This is the lowest length of a lift tower's front right corner post, 40 a year. It stands on a foot plate and ends 2,088 mm higher, under the next length.

Datum: the outer corner at the foot; x along the front, y along the side, z up. All bolts come from outside.
- M12 into the frames inside: x = 40 and 90, y = 60, at z = 52, 104, 208, 593, 728, 863, 1,992 and 2,056; also y = 110 at the last two.
- M12 for a cross beam: x = 40 and 90 at z = 1,178.
- Door hinges, M6: y = 132 at z = 360, 426, 1,155 and 1,221. The door weighs 10 kg and is 1.12 m wide.
- Side guard, M6: y = 195 at z = 1,428; and at z = 2,058, into a rail behind.

The front guard begins at x = 112. The post carries 4 kN down.

The post is mostly a place to bolt things to. A folded angle gives two flat faces that can be reached from outside. I take 4 mm S235, laser-cut, folded once, drilled and powder-coated.

The front leg is 110 mm wide and stops 2 mm short of the front guard. The side leg is 210 mm, so that it lies behind the guard's screws at y = 195 with 15 mm to its edge.

The section has about 1,250 mm². At the fullest bolt row, four 13.5 mm holes and a 9 mm one leave about 1,000 mm², so 4 kN gives 4 MPa.

The M12 holes are 13.5 mm, because the threads are in the frames or in nuts inside. Hinges and guard need threads in the sheet itself, so five 8.7 mm holes take M6 clinch nuts. The upper guard screw passes through a 9 mm hole to the rail. The door pulls its upper hinge with about 98 x 0.56 / 0.795 = 69 N, which is little for two M6 screws.

CAD program (build123d, mm):

```python
"""Lower post front right.

The origin is the outer corner at the foot. The front leg runs toward -X, so the brief's x = 40 is X = -40 here; Y and Z are the brief's y and z.
"""

import math
from build123d import *

WIDTH, DEPTH, HEIGHT = 1090, 1460, 5500
HALF = WIDTH / 2
JOINT_1, JOINT_2 = 2120, 3470  # where the three modules meet
POST_FRONT, POST_SIDE, POST_T, POST_R = 110, 210, 4, 5
BLOCK_T = 12
FRONT_COLUMNS, SIDE_COLUMNS = (40, 90), (60, 110)
FOOT_Z = 20
FOOT_TOP = FOOT_Z + BLOCK_T
BASE_SIDE_Z = 225
LINTEL_Z = 1210
BASE_CORNER = (FOOT_TOP, 232, (52, 104, 208), SIDE_COLUMNS[:1])
ENTRY_CORNER = (585, 350, (40, 175, 310), SIDE_COLUMNS[:1])
SPLICE_1, SPLICE_2 = ((z - 120, 240, (24, 88, 152, 216), SIDE_COLUMNS) for z in (JOINT_1, JOINT_2))
HEAD_CORNER = (4715, 180, (25, 155), SIDE_COLUMNS)
TOP_CORNER = (HEIGHT - 100, 100, (50,), SIDE_COLUMNS)
CORNER_LEVELS = (BASE_CORNER, ENTRY_CORNER, SPLICE_1, SPLICE_2, HEAD_CORNER, TOP_CORNER)
BEARING_WAY = (64, 160)  # in the rear posts, so that the head bearings and their shaft come out sideways
CORNERS = {"front left": (-1, 0), "front right": (1, 0), "rear left": (-1, 1), "rear right": (1, 1)}
GUARD_FACE = 50
GUARD_GAP = 5
SIDE_PANEL = 1120
SIDE_PANEL_Y = (DEPTH - SIDE_PANEL) / 2
SHORT_H = 680
DOOR_H = 1235
BAY_H = 1340
TALL_H = 2020
DOOR_Z = 190
SIDE_PANELS = ((DOOR_Z, DOOR_H), (JOINT_1 - GUARD_GAP - SHORT_H, SHORT_H), (JOINT_1 + GUARD_GAP, BAY_H), (JOINT_2 + GUARD_GAP, TALL_H))
HINGE_Z = (425, 1220)
HINGE_R = 6
HINGE_LEAF = 5
HINGE_OUT = 21
HINGE_AT = (HALF + HINGE_OUT, SIDE_PANEL_Y - HINGE_R - HINGE_LEAF)
HINGE_PITCH = 66
HINGE_POST_SCREW = 27
LATCH_Z = 810
LATCH_Y = 148
LATCH_PITCH = 60
CHAIN_12A = (19.05, 11.91, 12.57, 18, 2.4, 11.7)
PITCH = CHAIN_12A[0]
SHAFT_TEETH = 25
TURN_TEETH = 19
SHAFT_R, TURN_R = (PITCH / 2 / math.sin(math.pi / z) for z in (SHAFT_TEETH, TURN_TEETH))
LOW_Z, LIFT = 809, 4010  # the chains' level at the entry, and the lift
HIGH_Z = LOW_Z + LIFT
RETURN_Y = 1315
HEAD_SHAFT = complex(RETURN_Y - SHAFT_R, HIGH_Z - SHAFT_R)
MOTOR_BEAM_Z, HEAD_BEAM_Z = 4115, 4662
CHAIN_NOTCH = (4300, 4610, 44)
COVER_Z = (4195, 4615)
COVER_SCREW_X = 524
COVER_SCREWS = (COVER_Z[0] + 45, COVER_Z[1] - 45)
BOX_Z = 430
BOX_SCREWS = 200
DUCT_X = HALF - sum(FRONT_COLUMNS) / 2
DUCT_SCREWS = (1000, 1900, 3800)
STOP_Z = 4400
STOP_SCREWS = 50
HAND_STOP_Z, ENTRY_STOP_Y, DOOR_STOP_X = 1080, 125, 530  # on the posts beside the entry and the door's latch
BACK_GLAND = 24
CLEAR = {4: 4.5, 6: 6.6, 8: 9, 10: 11, 12: 13.5, 14: 15.5, 16: 17.5}
CLINCH_HOLE = 8.7
X, Y, Z = Vector(1, 0, 0), Vector(0, 1, 0), Vector(0, 0, 1)
UP = (Align.CENTER, Align.CENTER, Align.MIN)


def holes(d, depth, way, points):
    """Holes in the piece being built, from each point along one way."""
    if points:
        with Locations(*[Plane(origin=point, z_dir=way) for point in points]):
            Cylinder(d / 2, depth, align=UP, mode=Mode.SUBTRACT)


def nut_holes(seats, t):
    """Holes for M6 clinch nuts. A seat is the point where a nut lies on the sheet, and the way it stands."""
    for point, way in seats:
        holes(CLINCH_HOLE, t, -way, [point])


def both(size, middle=0):
    return middle - size / 2, middle + size / 2


def corner_at(sketch, *points):
    return [sketch.vertices().sort_by_distance((x, y, 0))[0] for x, y in points]


def angle_section(a, b, t, r, hand=1):
    """A folded angle: heel at the origin, leg a along hand * X, leg b along Y."""
    with BuildSketch() as section:
        Polygon(*[(0, 0), (hand * a, 0), (hand * a, t), (hand * t, t), (hand * t, b), (0, b)][::hand], align=None)
        fillet(corner_at(section, (hand * t, t)), r)
        fillet(corner_at(section, (0, 0)), r + t)
    return section.sketch


def hand_of(corner):
    side, rear = CORNERS[corner]
    return side if rear else -side


def guard_screws(z, height):
    return z + GUARD_FACE / 2, z + height - GUARD_FACE / 2


def side_screws(corner, in_post):
    """The side guards' screws at a corner: those with a nut in the post, or those with one in the cross member behind it."""
    levels = [z for panel in SIDE_PANELS["right" in corner:] for z in guard_screws(*panel)]
    return [(SIDE_PANEL_Y + GUARD_FACE / 2, z) for z in levels if (BASE_SIDE_Z < z < SPLICE_1[0]) == in_post]


def post_nuts(corner, z0, z1):
    hand, side, front = hand_of(corner), side_screws(corner, True), []
    if corner == "front right":
        side += [(HINGE_AT[1] - HINGE_POST_SCREW, z) for hinge in HINGE_Z for z in both(HINGE_PITCH, hinge)]
    if corner == "rear right":
        side += [(LATCH_Y, z) for z in both(LATCH_PITCH, LATCH_Z)]
        front += [(HALF - DUCT_X, z) for z in DUCT_SCREWS] + [(HALF - COVER_SCREW_X, z) for z in COVER_SCREWS]
    return [((hand * POST_T, y, z - z0), X * hand) for y, z in side if z0 < z < z1] + [((hand * x, POST_T, z - z0), Y) for x, z in front if z0 < z < z1]


corner = "front right"
z0 = FOOT_TOP
z1 = JOINT_1

hand, rear = hand_of(corner), CORNERS[corner][1]
beams = (LINTEL_Z, MOTOR_BEAM_Z, HEAD_BEAM_Z) if rear else (LINTEL_Z,)
rows = [(low + row, columns) for low, _, level_rows, columns in CORNER_LEVELS for row in level_rows]
front = {CLEAR[12]: [(x, z) for z in (*beams, *[z for z, _ in rows]) for x in FRONT_COLUMNS]}
side = {CLEAR[12]: [(y, z) for z, columns in rows for y in columns], CLEAR[8]: side_screws(corner, False)}
if corner == "front left":
    side[CLEAR[6]] = [(ENTRY_STOP_Y, z) for z in both(STOP_SCREWS, HAND_STOP_Z)]
if corner == "rear left":
    front[CLEAR[6]] = [(HALF - DUCT_X, z) for z in both(STOP_SCREWS, STOP_Z)]
if corner == "rear right":
    front[CLEAR[6]] = [(HALF - DUCT_X, z) for z in both(BOX_SCREWS, BOX_Z)] + [(HALF - DOOR_STOP_X, z) for z in both(STOP_SCREWS, HAND_STOP_Z)]
    front[BACK_GLAND + 1] = [(HALF - DUCT_X, BOX_Z)]
with BuildPart() as part:
    extrude(angle_section(POST_FRONT, POST_SIDE, POST_T, POST_R, hand), z1 - z0, dir=Z)
    for d, spots in front.items():
        holes(d, POST_T, Y, [(hand * x, 0, z - z0) for x, z in spots if z0 < z < z1])
    for d, spots in side.items():
        holes(d, POST_T, X * hand, [(0, y, z - z0) for y, z in spots if z0 < z < z1])
    nut_holes(post_nuts(corner, z0, z1), POST_T)
    if corner == "rear right" and z1 == HEIGHT:  # the drive chain's way
        low, high, deep = CHAIN_NOTCH
        with BuildSketch(Plane.XZ):
            with Locations((POST_FRONT, (low + high) / 2 - z0)):
                RectangleRounded(2 * deep, high - low, 10)
        extrude(amount=-POST_T, mode=Mode.SUBTRACT)
    if rear and z1 == HEIGHT:
        with BuildSketch(Plane.YZ):
            with Locations((POST_SIDE, HEAD_SHAFT.imag - z0)):
                RectangleRounded(2 * BEARING_WAY[0], BEARING_WAY[1], 10)
        extrude(amount=hand * POST_T, mode=Mode.SUBTRACT)

result = part.part
```
